- Pushes eight disposable tips off a pipette when the thumb presses the ejector. Depths run down from the underside of the steel plate that drives it.
- Plate: 70.4 x 13 x 0.76 mm, with eight 4.6 mm holes at 9 mm pitch. The spacer snaps onto it by hand. Legs leave its long edges at the centre, 6.6 mm wide, and 22 to 26 mm either side.
- Tips: collars 5.4 mm across, tops 18.8 mm down. They sit with 0.05 mm of press on a taper of 0.07 mm per mm, and mustn't be forced on more than 0.5 mm further.
- Tip holders inside: 4.0 mm thick at the plate, 3.5 mm at 18.3 mm down.
- Tips are picked up from racks on a 9 mm grid, with full rows alongside.
- Travel is 6 mm. The thumb's peak should be low, but the part must bear 45 N, perhaps on two tips alone.
- Soaking, ethanol, five autoclave cycles at 121 °C.
- One per pipette, 5,000 a year.

Eight tips letting go together would make the thumb's peak high, so the tubes differ in length. The outer pair ends 18.3 mm down and each pair further in is 0.45 mm shorter. A tip is free after 0.05 / 0.07 = 0.7 mm, and the third pair starts 0.9 mm after the first, so at most two pairs resist at once while the tips are at their seat. The last starts 1.85 mm into the 6 mm travel. The outer tubes also stop their tips 0.5 mm past the seat, and with them the row, as the rack holds all eight level. A row pushed on to that stop grips over 0.7 + 0.5 = 1.2 mm, so three pairs then resist at once and the thumb's peak is higher.

- **Tube ends:** 4.1 mm in bore and 5.6 mm outside. If two tips take all 45 N, 22.5 N on 9.7 mm² of collar is 2.3 MPa.
- **Tray:** it joins the tubes and is 16 mm wide, which would hit the next rows in the rack. Its bottom is therefore 13.4 mm down, 5.4 mm above their collars.
- **Hooks:** four, between the plate's legs, reaching 0.4 mm over its edges. Windows below them let the mould form their undersides without slides.
- **Along the plate:** with the hooks alone, the spacer can slide 6 mm off the pipette, until a hook meets a centre leg, and its tubes then miss the plate's holes. The rim therefore has two lugs, 0.7 mm high and 1.5 mm long, one on each side of a centre leg and 0.1 mm clear of it. The hooks leave the plate 0.2 mm of lift, so 0.5 mm of each lug always stays beside the leg.
- **Material:** moulded PP flexes at the hooks and stands ethanol; the autoclave cycles are to be tested.

The part in build123d (millimetres):

```python
"""Spacer. Origin on its rim."""

import math
from build123d import *

SHUT_OFF = math.tan(math.radians(3))  # lean of the faces on which cavity and core shut
PITCH = 9  # SBS pitch of 96-well plates and tip racks
CHANNELS = [(k - 3.5) * PITCH for k in range(8)]
FORK_T = 0.76
STRIP_W = 13
LEG_W = 6.6  # centre legs of the plate
SPACER_L, SPACER_W, SPACER_H, TUBE_END, TUBE_STEP = 74.6, 16, 13.4, 18.3, 0.45
TUBES = [(x, TUBE_END - TUBE_STEP * (CHANNELS[-1] - abs(x)) / PITCH) for x in CHANNELS]


def turned(*points):
    """A profile of (r, z) points, revolved about Z."""
    with BuildPart() as solid:
        with BuildSketch(Plane.XZ):
            Polygon(*points, align=None)
        revolve(axis=Axis.Z)
    return solid.part


def slab(plane, points, start, end, taper=0):
    """A polygon on the plane, extruded between two offsets."""
    return extrude(plane.offset(start) * Face(Wire.make_polygon(points)), end - start, plane.z_dir, taper=taper, mode=Mode.PRIVATE)


def box(x0, x1, y0, y1, z0, z1):
    return Solid.make_box(x1 - x0, y1 - y0, z1 - z0, Plane((x0, y0, z0)))


HOOKS, HOOK_W, BARB, CATCH = [(x, side) for x in (-10.5, 10.5) for side in (-1, 1)], 2.4, 0.5, FORK_T + 0.2


def spacer_room(more=0):
    """The inside of the spacer's tray, or more than that all round."""
    with BuildPart() as room:
        for z, less in ((1.5 - SPACER_H - more, 1), (0, 0)):
            with BuildSketch(Plane.XY.offset(z)):
                RectangleRounded(SPACER_L - 2.8 - less + 2 * more, STRIP_W + 0.2 - less / 3 + 2 * more, 3.1 + more)
        loft(ruled=True)
    return room.part


def rim_notches():
    return [box(x - w, x + w, -9, 9, -1.3, 1) for x, w in ((-31.5, 1.4), (-10.5, 2.2), (10.5, 2.2), (31.5, 1.4))]


def hook_windows():
    """They widen downward on the three sides where the mould shuts."""
    inner, lean = STRIP_W / 2 + 0.1, (CATCH + 20) * SHUT_OFF
    free, half = inner - BARB - 0.5, HOOK_W / 2
    return [slab(Plane.YZ, [(side * y, z) for y, z in ((free - lean, -20), (inner + 0.15, -20), (inner, CATCH), (free, CATCH))], x - 3, x + 3)
            & slab(Plane.XZ, [(x - half - lean, -20), (x + half + lean, -20), (x + half, CATCH), (x - half, CATCH)], -9, 9) for x, side in HOOKS]


inner, floor = STRIP_W / 2 + 0.1, 1.5 - SPACER_H
with BuildPart() as spacer:
    for z, less in ((-SPACER_H, 1), (0, 0)):
        with BuildSketch(Plane.XY.offset(z)):
            RectangleRounded(SPACER_L - less, SPACER_W - less / 3, 4.5)
    loft(ruled=True)
    add([spacer_room(), *rim_notches()], mode=Mode.SUBTRACT)
    for x, side in HOOKS:  # hooks over the plate's edges, with a window under each
        hook = [(inner, -1.4), (7.95, -1.4), (7.95, 0), (7.8, 5), (6.9, 5), (inner - BARB, CATCH + 0.6), (inner - BARB, CATCH), (inner, CATCH)]
        flanks = [(x - HOOK_W / 2, -1.4), (x + HOOK_W / 2, -1.4), (x + HOOK_W / 2 - 0.1, 5), (x - HOOK_W / 2 + 0.1, 5)]
        add(slab(Plane.YZ, [(side * y, z) for y, z in hook], x - 2, x + 2) & slab(Plane.XZ, flanks, -9, 9))
    add(hook_windows(), mode=Mode.SUBTRACT)
    for side in (-1, 1):  # lugs on both sides of a centre leg, which keep the spacer from sliding along the plate
        x = side * (LEG_W / 2 + 0.85)
        add(slab(Plane.XZ, [(x - 0.75, -0.1), (x + 0.75, -0.1), (x + 0.7, 0.7), (x - 0.7, 0.7)], 6.9, 7.8))
    for side in (-1, 1):  # ties from the end tubes to the wall
        add(slab(Plane.YZ, [(-1.9, floor), (1.9, floor), (1.6, 0), (-1.6, 0)], side * (CHANNELS[-1] + 2), side * (SPACER_L / 2 - 1)))
    for x, end in TUBES:
        with Locations((x, 0)):
            add(turned((0, -end), (2.8, -end), (2.88, -SPACER_H), (3.35, -SPACER_H), (3.35, floor), (3.15, 0), (0, 0)))
            add(turned((0, -end), (2.05, -end), (2.32, 0), (0, 0)), mode=Mode.SUBTRACT)

result = spacer.part
```
